This piece rides on a robot's lift and carries its arms: 105 N m tipping forward and 250 N down. Datum: x = 0 at the lift screw, z = 0 at the lower guide blocks' centres, y = 0 at the blocks' faces, backward positive.

Behind it:
- four guide blocks, 34 wide, at x ±52, z 0 and 109, each with M4 threads on a 26 mm square
- the nut block, 50 wide, M5 at x ±16, z -7 and 15; it and the +x blocks must line up
- a cable chain's end, 30 wide, M3 holes at x 91 and 109, z 109
- 12 mm square metal sensors, 2 mm behind y = 0 at x -76; at the ends of travel they stand at z -19 and 129

In front, two 8 mm gussets at x ±26 have M5 threads at z 77 and 125. Buffers centred on y = -5 stop it at z -31 and 140. 100 a year.

Everything bolts to one of two parallel faces, so this is a flat 10 mm plate of 6061, milled from both sides. The seats of all four blocks are cut in one holding; otherwise the blocks would bind on their rails.

The buffers fix the height at 171 mm, and the edges they meet also cover both sensors. To the sensors' side the plate runs to x -86, 4 mm past their outer edge. To the other side it runs to 115, the full width of the chain. That makes it 201 mm wide.

The gussets pull forward at x ±26, and the nearest block screws are at ±39. With a lever of only 13 mm, 10 mm of thickness needs no ribs.

For alignment I leave two pads standing 2.5 mm proud at the back, from x 25 to 35. The nut block's flank rests on one side of the lower pad, and the +x blocks rest on the other side of both. The remaining blocks have no shoulder, so their rail can be set to suit.

The model, in FreeCAD:

```python
"""Carriage plate, in the robot's coordinates: the brief's datum lies at (0, 192, 621), with its axes the same way."""

import FreeCAD as App
import Part
from FreeCAD import Vector

Y = Vector(0, 1, 0)
SIDES = (1, -1)
CLEAR = {2: 2.4, 3: 3.4, 4: 4.5, 5: 5.5, 6: 6.6, 8: 9}
GUSSET_X = 26
GUSSET_BOLTS = (698, 746)
COLUMN_Y = 220
COLUMN_HALF = 70
DATUM_H = 2.5
DATUM_PAD = 28
DATUM_PAD_Z = (625, 724)
RAIL_X = 52
BLOCK_W = 34
BLOCK_H = 28
BLOCK_Z = (621, 730)
BLOCK_HOLES = [(13 * a, 13 * b) for a in SIDES for b in SIDES]
CARRIAGE_BACK, CARRIAGE_T, CARRIAGE_LOW, CARRIAGE_TOP = COLUMN_Y - BLOCK_H, 10, 590, 761
CARRIAGE_Y = CARRIAGE_BACK - CARRIAGE_T
NUT_BLOCK_HALF = 25
NUT_BLOCK_SCREWS = [(16 * s, z) for s in SIDES for z in (614, 636)]
LIMIT_W = 12
CHAIN_X = 100
CHAIN_W = 30
CHAIN_MOVING = 740
CHAIN_LUG = 20


def on_y(y, spots):
    return [Vector(x, y, z) for x, z in spots]


def both(half):
    """A whole outline from its right half."""
    return [*half, *[(-x, y) for x, y in reversed(half)]]


def block(x0, x1, y0, y1, z0, z1):
    return Part.makeBox(x1 - x0, y1 - y0, z1 - z0, Vector(x0, y0, z0))


def holes(points, out, d, depth):
    """Holes in a face that looks along out."""
    return [Part.makeCylinder(d / 2, depth, p, out * -1) for p in points]


CARRIAGE_SCREWS = [(s * RAIL_X + x, level + z) for s in SIDES for level in BLOCK_Z for x, z in BLOCK_HOLES]


def chain_screws(end):
    return [(CHAIN_X + 9 * s, end - CHAIN_LUG / 2) for s in SIDES]


wing, flag = CHAIN_X + CHAIN_W / 2, -COLUMN_HALF - LIMIT_W - 4  # one side takes the chain, the other covers the limit switches' faces
plate = block(flag, wing, CARRIAGE_Y, CARRIAGE_BACK, CARRIAGE_LOW, CARRIAGE_TOP)
plate = plate.makeFillet(6, [e for e in plate.Edges if e.BoundBox.YLength > CARRIAGE_T / 2])

pads = []
for z in DATUM_PAD_Z:  # datum for the +x blocks and the nut block
    pads.append(block(NUT_BLOCK_HALF, RAIL_X - BLOCK_W / 2, CARRIAGE_BACK, CARRIAGE_BACK + DATUM_H, z - DATUM_PAD / 2, z + DATUM_PAD / 2))
plate = plate.multiFuse(pads).removeSplitter()

cuts = holes(on_y(CARRIAGE_Y, CARRIAGE_SCREWS), -Y, CLEAR[4], CARRIAGE_T)
cuts += holes(on_y(CARRIAGE_Y, NUT_BLOCK_SCREWS + both([(GUSSET_X, z) for z in GUSSET_BOLTS])), -Y, CLEAR[5], CARRIAGE_T)
cuts += holes(on_y(CARRIAGE_Y, chain_screws(CHAIN_MOVING)), -Y, 3, CARRIAGE_T)

result = plate.cut(cuts)
Part.show(result)
```
